Four panels form the flared foot of a guide robot's column. This one faces back and lets in air for a 50 mm fan. Datum: axis and deck top.

The shared skin is a 24° cone from radius 166.2 at height 0 to 127.9 at 86, then a hollow curve of radius 300 to 102 at 208, then straight to 266.6. Above that stands the column, 100.5 mm inside.

The deck has slots of 16.8 × 4.1 mm, 148.6 mm from the axis and 50 mm to each side. A metal tab with an M4 thread stands 96.5 mm out at height 278, behind the column's foot.

The side seams, 0.8 mm wide, follow the 45° diagonals, shifted toward the neighbours by 8, −1.5, −6.5, −2, 4.5 and 6 mm at heights −12, 33, 83, 168, 267 and 297. Bags bump it. 1,000 a year.

The double curve and the fixing points in one piece call for injection moulding. ABS takes knocks and paint; the wall is 3 mm.

The panel hooks in below and needs one screw above. Two feet reach inward from the wall, each with a tab 16 wide, 3.3 thick and 2.8 mm deep that drops into the deck with 0.4 mm of play. The feet widen toward the wall by 4° a side, so that the mould's halves can shut on them.

At the top a lip of radius 100.1 rises 21 mm into the column. It holds a countersunk M4 hole, backed by a pad that meets the metal tab. The column's foot then hides the screw.

Air enters through twelve slots of 3 × 56 mm, about 1,990 mm² in all, more than a 50 mm fan's open ring. They are cut straight in the direction the panel faces, so they need no slides. Parallel walls, about 3.4 mm deep, would drag on the mould's core. So each wall leans by 1°, and a slot widens from 3 mm at the skin to about 3.1 mm inside. The lean is measured from the sloping skin; from an upright plane, a slot would come out 0.9 mm wider at its top than at its foot.

The model, in build123d:

```python
"""Rear flare, drawn facing the front (-y); in the robot it is turned half round about the axis. z counts from the floor, and the deck's top is at z = 242."""

from functools import cache
from math import cos, radians, sin, tan
from build123d import *

WALL = 3
SEAM = 0.8
DRAFT = 1
SHUT_OFF = 4
SLOT_Z1 = 242
FLARE_BEND, FLARE_SLOPE, FLARE_BEND_Z, WAIST_R, WAIST_Z = 300, 24, 450, 102, 509
FLARE_SEAM = ((SLOT_Z1 - 12, 8), (275, -1.5), (325, -6.5), (410, -2), (WAIST_Z, 4.5), (WAIST_Z + 30, 6))  # height, offset from the diagonal
FLARE_LIP_Z, FLARE_SCREW_Z, FLARE_PAD_Y = 530, 520, 96.5
TAB_X, TAB_Y, TAB_W, TAB_T, TAB_H, FOOT_L = 50, 147, 16, 3.3, 2.8, 25  # tabs of the flare panels in the upper deck
COLUMN_R = 103.5
FLARE_VENT_Z = 304
VENT_R = 138.6  # the skin's radius at that height
VENT_W = 3
VENT_H = 56
VENT_PITCH = 8
VENT_COUNT = 12
UP = (0, 0, 1)
FRONT = (0, -1, 0)
BACK = (0, 1, 0)
RIGHT = (1, 0, 0)
ON_BASE = (Align.CENTER, Align.CENTER, Align.MIN)
CUT, CLIP = Mode.SUBTRACT, Mode.INTERSECT
CLEARANCE = {2: 2.4, 2.5: 2.9, 3: 3.4, 4: 4.5, 5: 5.5, 6: 6.6}
SIDES = (-1, 1)


def rise(length, angle):
    return length * tan(radians(angle))


def place(x, y, z, way=UP):
    """A place whose z points that way."""
    across = RIGHT if abs(way[0]) < 1e-9 else Vector(UP).cross(Vector(way))
    return Location(Plane((x, y, z), x_dir=across, z_dir=way))


def outline(plane, points):
    """A closed sketch through the points; a third number rounds that corner."""
    with BuildSketch(plane) as sketch:
        Polygon(*[p[:2] for p in points], align=None)
        for p in points:
            if len(p) > 2:
                fillet(sketch.vertices().sort_by_distance((*p[:2], 0))[0], p[2])
    return sketch.sketch


def pins(places, d, length, draft=0, mode=Mode.ADD):
    """Round bosses or holes that start at the places and widen by the draft."""
    with Locations(*places):
        if draft:
            Cone(d / 2, d / 2 + rise(length, draft), length, align=ON_BASE, mode=mode)
        else:
            Cylinder(d / 2, length, align=ON_BASE, mode=mode)


def drill(places, d, depth):
    pins(places, d, depth, mode=CUT)


def countersink(places, d):
    """Seats for ISO 10642 heads, whose top lies at the places."""
    for top in places:
        with Locations(top * Pos(0, 0, -1)):
            Cone(1.12 * d + 1, CLEARANCE[d] / 2, 1.12 * d + 1 - CLEARANCE[d] / 2, align=ON_BASE, mode=CUT)
    drill(places, CLEARANCE[d], 6)


def block(x, y, z, mode=Mode.ADD):
    """A box between two values on each axis."""
    with Locations((min(x), min(y), min(z))):
        Box(abs(x[1] - x[0]), abs(y[1] - y[0]), abs(z[1] - z[0]), align=Align.MIN, mode=mode)


@cache
def flare_body(inset, z0, z1):
    """The flare so far under its skin: a cone that runs through a hollow curve into the waist."""
    def on_curve(angle):
        return WAIST_R + FLARE_BEND - (FLARE_BEND + inset) * cos(radians(angle)), FLARE_BEND_Z - (FLARE_BEND + inset) * sin(radians(angle))

    knee = on_curve(FLARE_SLOPE)
    with BuildPart() as part:
        with BuildSketch(Plane.XZ):
            with BuildLine():
                ThreePointArc(knee, on_curve(FLARE_SLOPE / 2), on_curve(0))
                Polyline(on_curve(0), (WAIST_R - inset, z1), (0, z1), (0, z0), (knee[0] + rise(knee[1] - z0, FLARE_SLOPE), z0), knee)
            make_face()
        revolve(axis=Axis.Z)
    return part.part


LINING_R = COLUMN_R - WALL - SEAM / 2  # lips that stand inside the column


def flare_feet(y, width):
    """The plan of a panel's two feet, which are so wide at y."""
    half, spread = width / 2, rise(FOOT_L, SHUT_OFF)
    with BuildSketch(Plane.XY.offset(SLOT_Z1)) as sketch:
        with Locations(*[(s * TAB_X, y) for s in SIDES]):
            Polygon((-half, 0), (-half - spread, -FOOT_L), (half + spread, -FOOT_L), (half, 0), align=None)
    return sketch.sketch


def flare_panel(side):
    """A quarter of the flare, facing the front: 1 for the silver panels, -1 for the dark ones between them."""
    seam = [(side * offset - SEAM / 2, z) for z, offset in FLARE_SEAM]
    with BuildPart() as beyond:
        with BuildSketch(Plane.XZ.rotated((0, 0, 45))):
            with BuildLine():
                Spline(*seam)
                Polyline(seam[-1], (250, seam[-1][1]), (250, seam[0][1]), seam[0])
            make_face()
        extrude(amount=250, both=True)
    with BuildPart() as part:
        add(flare_body(0, SLOT_Z1, WAIST_Z - SEAM / 2))
        pins([place(0, 0, WAIST_Z - 1)], 2 * LINING_R, FLARE_LIP_Z - WAIST_Z + 1)
        with BuildPart(mode=CUT):
            add(flare_body(WALL, SLOT_Z1 - 1, FLARE_LIP_Z + 1))
            revolve(outline(Plane.XZ, [(WAIST_R, WAIST_Z - 8), (LINING_R - 2.5, WAIST_Z - 2), (LINING_R - 2.5, FLARE_LIP_Z + 2), (WAIST_R, FLARE_LIP_Z + 2)]), Axis.Z, mode=CUT)
        add(beyond.part, mode=CUT)
        mirror(beyond.part, Plane.YZ, mode=CUT)
        with BuildPart():  # feet that widen toward the wall, with tabs that drop into the upper deck
            extrude(outline(Plane.YZ, [(-TAB_Y - FOOT_L, SLOT_Z1), (-TAB_Y, SLOT_Z1), (-TAB_Y, SLOT_Z1 + 2), (-TAB_Y - FOOT_L, SLOT_Z1 + 2.6)]), TAB_X + TAB_W, both=True)
            extrude(flare_feet(-TAB_Y, TAB_W), 2 * WALL, both=True, mode=CLIP)
            add(flare_body(WALL / 2, SLOT_Z1 - 10, WAIST_Z), mode=CLIP)
        for s in SIDES:
            block((s * TAB_X - TAB_W / 2, s * TAB_X + TAB_W / 2), (-TAB_Y - TAB_T, -TAB_Y), (SLOT_Z1 - TAB_H, SLOT_Z1))
        pins([place(0, -FLARE_PAD_Y, FLARE_SCREW_Z, FRONT)], 14, 2, 5)
        countersink([place(0, 0.2 - LINING_R, FLARE_SCREW_Z, BACK)], 4)
    return part.part


def vent(x):
    """The room of the air slot at x, which has its nominal size at the sloping skin and widens inward by the draft."""
    lean, y = radians(FLARE_SLOPE), -(VENT_R ** 2 - x ** 2) ** 0.5
    with BuildPart() as part:
        for depth in (-10, 10):  # under the skin, along the mould's draw
            grow = 2 * rise(depth, DRAFT)
            with BuildSketch(Plane(place(x, y + depth, FLARE_VENT_Z, (0, -cos(lean), sin(lean))))):
                SlotOverall((VENT_H + grow) / cos(lean), VENT_W + grow, rotation=90)
        loft(ruled=True)
    return part.part


with BuildPart() as part:
    add(flare_panel(1))
    for k in range(VENT_COUNT):  # air inlet
        add(vent((k - (VENT_COUNT - 1) / 2) * VENT_PITCH), mode=CUT)

result = part.part
```
